This is the housing at the centre of a tractor's rear axle. It holds the differential and joins gearbox, hitch and both wheel drives. Datum: axle centre, x rearward, y right, z up. We need 50 a year.

- Gearbox face x = −210: bore 100 at the centre; six M16 at (y, z) = (±115, −185), (±115, 10), (±55, 135); 12 mm dowels at (−120, −140), (120, −70).
- Hitch face x = 200: eight M16 at y = ±180, z = −210, −90, 40, 165; 12 mm dowels at (−180, −25), (180, 100).
- Wheel-drive faces y = ±170: bore 200, eight M12 on a 262 circle, the first 22.5° from the horizontal.
- Inside: a crown wheel of radius 125, fitted from behind, and a turning 50 mm tube along x at z = −160, which comes in through the gearbox face.
- Each wheel puts 13.6 kN on the axle at y = ±700, and up to 7.8 kN m of drive reaction into its face.
- Oil inside, mud outside.

Four machined faces round one oil-filled room suit a casting. At 50 a year that means cast iron in sand, with one core for the room and its openings. The mould parts on the middle plane, y = 0, with 1.2° of draft each way.

The side walls are 16 mm, and thicken to round pads at the wheel-drive faces, where 13.6 kN × 0.53 m = 7.2 kN m of bending comes in. The front wall is 30, which gives the M16 threads their depth. The back is left open for the differential, inside a flange 410 wide that carries the hitch bolts outside the opening.

The floor lies at z = −204, so the tube, whose underside is at −185, has 19 mm below it. Two feet on each side stand level with the flange's edge; the casting lies on them while the pads are machined. The mouths of the M12 threads are opened to 16 mm, 4 deep. These threads and the M16 ones in the front wall run through to the oil, so they and the four joint faces get anaerobic sealant on assembly.

The model, in FreeCAD:

```python
"""Axle case."""

import math

import FreeCAD as App
import Part
from FreeCAD import Vector

SIDES = (-1, 1)
LEAD_IN = 1
GEARBOX_BACK = -210
PINION_AT = (0, 0)
PTO_AT = (0, -160)
STOCK = 3
DRAFT = 1.2
SEAT_BORE = 62
CASE_DOWELS = [(-120, -140), (120, -70)]
CASE_DOWEL_HOLE = (12, 20)
CASE_BOLTS = [(y, z) for side in SIDES for y, z in ((side * 115, -185), (side * 115, 10), (side * 55, 135))]
PINION_BORE = 100
CASE_BACK, CASE_Y, CASE_Z, CASE_WALL, CASE_PAD, CASE_BORE = 200, 160, (-222, 172), 16, 170, 200
CASE_FLANGE, CASE_FLANGE_Z, CASE_FLANGE_T = 205, (-250, 200), 30
CASE_FEET = [(-175, -185), (-175, 135)]  # level with the flange: it lies on them while the pads are machined
STACK_D = 290
STACK_PCD = 262
STACK_BOLTS = 8
RELIEF, LONG_STOCK = (16, 4), 5.8  # at the mouth of a thread in a joint face; on a face that is drawn deep
HITCH_BOLTS, HITCH_DOWELS = [(y, z) for y in (-180, 180) for z in (-210, -90, 40, 165)], [(-180, -25), (180, 100)]

X_AXIS = Vector(1, 0, 0)


def polar(r, a, centre=(0, 0)):
    return centre[0] + r * math.cos(math.radians(a)), centre[1] + r * math.sin(math.radians(a))


def block(x, y, z):
    """A box between two values on each axis."""
    return Part.makeBox(x[1] - x[0], y[1] - y[0], z[1] - z[0], Vector(x[0], y[0], z[0]))


def ring(pcd, count, start=0):
    return [polar(pcd / 2, start + 360 * k / count) for k in range(count)]


def drill(shape, d, at, start, end):
    """Holes along x, at points (y, z)."""
    return shape.cut([Part.makeCylinder(d / 2, end - start, Vector(start, y, z), X_AXIS) for y, z in at])


def blind_hole(place, way, d, depth):
    """It ends in the drill's point."""
    r = d / 2
    point = Part.makeCone(r, 0, 0.6 * r, place + way * depth, way)
    return Part.makeCylinder(r, depth, place, way).fuse(point)


def rounded(x, z, r, y=0):
    """A rectangle with round corners, across the y axis."""
    centres = [(x[1] - r, z[1] - r), (x[0] + r, z[1] - r), (x[0] + r, z[0] + r), (x[1] - r, z[0] + r)]
    corners = []
    for k, centre in enumerate(centres):
        points = [polar(r, 90 * k + a, centre) for a in (0, 45, 90)]
        corners.append([Vector(px, y, pz) for px, pz in points])
    edges = []
    for corner, following in zip(corners, corners[1:] + corners[:1]):
        edges.append(Part.Arc(*corner).toShape())
        edges.append(Part.LineSegment(corner[2], following[0]).toShape())
    return Part.Wire(edges)


def drafted(x, z, r, half):
    """A rounded rectangle on the parting plane, drawn both ways."""
    inset = half * math.tan(math.radians(DRAFT))
    halves = []
    for way in SIDES:
        end = rounded((x[0] + inset, x[1] - inset), (z[0] + inset, z[1] - inset), r - inset, way * half)
        halves.append(Part.makeLoft([rounded(x, z, r), end], True, True))
    return halves[0].fuse(halves[1]).removeSplitter()


def axle_case_core():
    """The room in the rear axle case."""
    half = CASE_Y - CASE_WALL
    core = block((GEARBOX_BACK + 30, CASE_BACK + 20), (-half, half), (CASE_Z[0] + CASE_WALL + 2, CASE_Z[1] - CASE_WALL - 2))
    return core.makeFillet(10, [e for e in core.Edges if e.CenterOfMass.x < CASE_BACK])


def axle_case_shape():
    """Parted on the tractor's middle plane."""
    shape = drafted((GEARBOX_BACK - LONG_STOCK, CASE_BACK), CASE_Z, 16, CASE_Y)
    shape = shape.makeFillet(10, [e for e in shape.Edges if abs(e.CenterOfMass.y) > CASE_Y - 0.1])
    parts = [drafted((CASE_BACK - CASE_FLANGE_T - STOCK, CASE_BACK + LONG_STOCK), CASE_FLANGE_Z, 5, CASE_FLANGE)]
    for side in SIDES:
        out, y = Vector(0, side, 0), side * (CASE_Y - 1)
        parts.append(Part.makeCone(STACK_D / 2 + 6, STACK_D / 2 + 1, CASE_PAD + STOCK - CASE_Y + 1, Vector(0, y, 0), out))
        for x, z in CASE_FEET:
            parts.append(Part.makeCone(15, 12, CASE_FLANGE - CASE_Y + 1, Vector(x, y, z), out))
    return shape.multiFuse(parts).removeSplitter()


def stack_bolts():
    return ring(STACK_PCD, STACK_BOLTS, 180 / STACK_BOLTS)


case = axle_case_shape().cut(axle_case_core())
case = case.common(block((GEARBOX_BACK, CASE_BACK), (-400, 400), (-400, 400)))
for side in SIDES:
    out = Vector(0, side, 0)
    case = case.cut(Part.makeCylinder(STACK_D / 2 + 10, 2 * STOCK, out * CASE_PAD, out))
    start = CASE_Y - CASE_WALL - 10
    case = case.cut([Part.makeCylinder(6, CASE_PAD - start, Vector(x, side * start, z), out) for x, z in stack_bolts()])
    # opens the mouths of the threads with a larger drill
    case = case.cut([blind_hole(Vector(x, side * CASE_PAD, z), out * -1, *RELIEF) for x, z in stack_bolts()])
case = case.cut(Part.makeCylinder(CASE_BORE / 2, 800, Vector(0, -400, 0), Vector(0, 1, 0)))

inside = GEARBOX_BACK + 31
case = drill(case, PINION_BORE, [PINION_AT], GEARBOX_BACK, inside + 10)
mouth = Vector(GEARBOX_BACK, *PINION_AT)
case = case.cut(Part.makeCone(PINION_BORE / 2 + LEAD_IN, PINION_BORE / 2, LEAD_IN, mouth, X_AXIS))
for d, at in ((SEAT_BORE, [PTO_AT]), (16, CASE_BOLTS)):
    case = drill(case, d, at, GEARBOX_BACK, inside + 10)
case = case.cut([blind_hole(Vector(GEARBOX_BACK, y, z), X_AXIS, *CASE_DOWEL_HOLE) for y, z in CASE_DOWELS])
case = drill(case, 16, HITCH_BOLTS, CASE_BACK - CASE_FLANGE_T - 5, CASE_BACK)
case = drill(case, 12, HITCH_DOWELS, CASE_BACK - 20, CASE_BACK)

result = case.removeSplitter()
Part.show(result)
```
